A drive wheel's suspension slides on a vertical profile rail, and this part holds that rail off the frame's side wall. We build 400 a year.

Datum is the rail's middle; lengths count upward from it.
- Rail: 20 wide, 180 long, M5 screws at -60, 0 and 60. Its back must lie 38 mm from the wall, and it must be straight and plumb without adjustment.
- Wall: 5 mm steel with 9 mm holes at -70, 15 and 102, in pairs 11 mm either side of the rail's centre line.
- Frame floor at -95, deck at 140.
- The tyre touches the ground 128 below the datum, 78 to one side and 75 outboard of the rail's back. It pushes up with at most 880 N and sideways with 530 N.

Both pushes can add up to 530 x 128 + 880 x 75 = 134 N m. Over the 172 mm between the outer screw pairs that is 0.8 kN a pair. The sideways push also twists the block with 530 x 78 = 41 N m, or about 0.4 kN a screw. So strength is no issue and a plain aluminium bar will do.

Square bar of 40 mm is sawn to 212. It starts level with the rail's lower end at -90 and runs up to 122, to hold the wall screws at 102. One milling cut takes 2 mm off three quarters of the front. That gives the 38 mm height and leaves a low shoulder, 10 wide, against which the rail is pushed. The shoulder sets the rail straight on the block. The wall's 9 mm holes alone would let the block lean by up to 1 mm over 172, and it would have to be set plumb by hand. So two 5 x 16 dowels locate it on the wall. They are pressed into reamed holes in its back, 12 deep, on the centre line at -40 and 85, and stand out 4. The wall's designer is asked for a round hole for the lower dowel and an upright slot, 6 long, for the upper one, both 5.1 wide and free of paint. Their play leaves a lean of at most 0.1 mm over 125, so the rail is plumb without adjustment.

The front has three M5 threads, 13 deep, and the back six M8 threads, 17 deep. Anodising protects the faces.

The part in CadQuery (millimetres):

```python
"""Rail block. Its back lies on z = 0, and the rail's middle over the origin; x runs up the rail and z away from the wall. A low shoulder lines the rail up, and two dowels line up the block."""

import cadquery as cq

PITCH = {3: 0.5, 4: 0.7, 5: 0.8, 6: 1, 8: 1.25, 10: 1.5, 12: 1.75}
CORE = {3: 2.5, 4: 3.3, 5: 4.2, 6: 5, 8: 6.8, 10: 8.5, 12: 10.2}
LOW = (True, True, False)

WALL_Y = 171
WALL_T = 5
CARRIER_Y = 244
TRACK_W = 20
TRACK_HOLES = [(-60, 0), (0, 0), (60, 0)]
TRACK_TAP = 13
CARRIAGE_H = 30
STAND_X, STAND_W, STAND_TAP = (-90, 122), 40, 17  # the rail's block on the side wall, along the rail
STAND_H = CARRIER_Y - CARRIAGE_H - WALL_Y - WALL_T
STAND_HOLES = [(x, y) for x in (-70, 15, 102) for y in (-11, 11)]
STAND_DOWELS, DOWEL_D, STAND_DOWEL_DEPTH = [(-40, 0), (85, 0)], 5, 12  # they set the block plumb; 16 long, they stand out 4 into the wall


def blind_thread(d, depth):
    """A tapped blind hole down from z = 0, with the drill's run-on and point."""
    r, end = CORE[d] / 2, depth + 3 * PITCH[d]
    return (
        cq.Workplane("XZ")
        .polyline([(0, 0), (d / 2, 0), (d / 2, -depth), (r, -depth), (r, -end), (0, -end - 0.6 * r)])
        .close()
        .revolve(360, (0, 0, 0), (0, 1, 0))
    )


x0, x1 = STAND_X
track_thread = blind_thread(5, TRACK_TAP).val()
stand_thread = blind_thread(8, STAND_TAP).rotate((0, 0, 0), (1, 0, 0), 180).val()

block = (
    cq.Workplane("XY", origin=((x0 + x1) / 2, 0, 0))
    .box(x1 - x0, STAND_W, STAND_W, centered=LOW)
    .cut(
        cq.Workplane("XY", origin=((x0 + x1) / 2, (TRACK_W - STAND_W) / 2, STAND_H))
        .box(x1 - x0, STAND_W, STAND_W, centered=LOW)
    )
    .cut(
        cq.Workplane("XY", origin=(0, 0, STAND_H))
        .pushPoints(TRACK_HOLES)
        .eachpoint(lambda loc: track_thread.moved(loc))
    )
    .cut(
        cq.Workplane("XY")
        .pushPoints(STAND_HOLES)
        .eachpoint(lambda loc: stand_thread.moved(loc))
    )
    .cut(
        cq.Workplane("XY")
        .pushPoints(STAND_DOWELS)
        .circle(DOWEL_D / 2)
        .extrude(STAND_DOWEL_DEPTH)
    )
)

result = block
```
